Sonar modules with a rubber outer cover are bolted to a vehicle by M4 socket screws, and something must carry the clamping force, up to 2 kN a screw, past the rubber. The module's base is an anodised 6061-T6 flange, 3 mm thick, with a 6.5 mm hole for each screw; its back lies on the vehicle. The screw's 7 mm head seats 12 mm above the vehicle's surface, at the bottom of an 8 mm recess in the rubber. The rubber is cast after this part is in place. It all works in sea water, and 480 are needed a year.

The force needs a solid metal path from screw head to flange, so this is a stepped sleeve, turned from bar. I use 6061-T6, the flange's own alloy, and anodise it. Stainless steel would be stronger, but it would set up a corrosion couple with the flange in sea water.

The spigot is 6.4 mm in diameter and 3 mm long. It drops into the 6.5 mm hole with room for adhesive and ends flush with the flange's back; a small lead-in helps it start. Above it the sleeve is 8 mm in diameter up to 12 mm, the same as the recess, so the mould's core pin can close on its top.

The bore is 4.5 mm, the medium clearance for M4. The weakest section is the spigot's foot, which the lead-in narrows to 5.8 mm: 2,000 N / (π/4 × (5.8² − 4.5²)) = 190 MPa, even if it carried everything. The alloy yields at about 240 MPa.

CAD program (FreeCAD, mm):

```python
"""Mounting sleeve."""

import FreeCAD as App
import Part
from FreeCAD import Vector

RECESS_D = 8
SLEEVE_H, SLEEVE_SEAT, SLEEVE_PLAY, SLEEVE_BORE = 12, 6.5, 0.1, 4.5  # ISO 273 medium for M4; of the flange's alloy, bonded with epoxy
FLANGE_T = 3


def turned(points):
    """The solid of revolution about z of a profile of (radius, z) points."""
    corners = [Vector(x, 0, z) for x, z in points]
    face = Part.Face(Part.makePolygon(corners + corners[:1]))
    return face.revolve(Vector(0, 0, 0), Vector(0, 0, 1), 360)


seat, bore, r = (SLEEVE_SEAT - SLEEVE_PLAY) / 2, SLEEVE_BORE / 2, RECESS_D / 2
sleeve = turned([(bore, 0), (seat - 0.3, 0), (seat, 0.5), (seat, FLANGE_T), (r, FLANGE_T), (r, SLEEVE_H), (bore, SLEEVE_H)])

result = sleeve
Part.show(result)
```
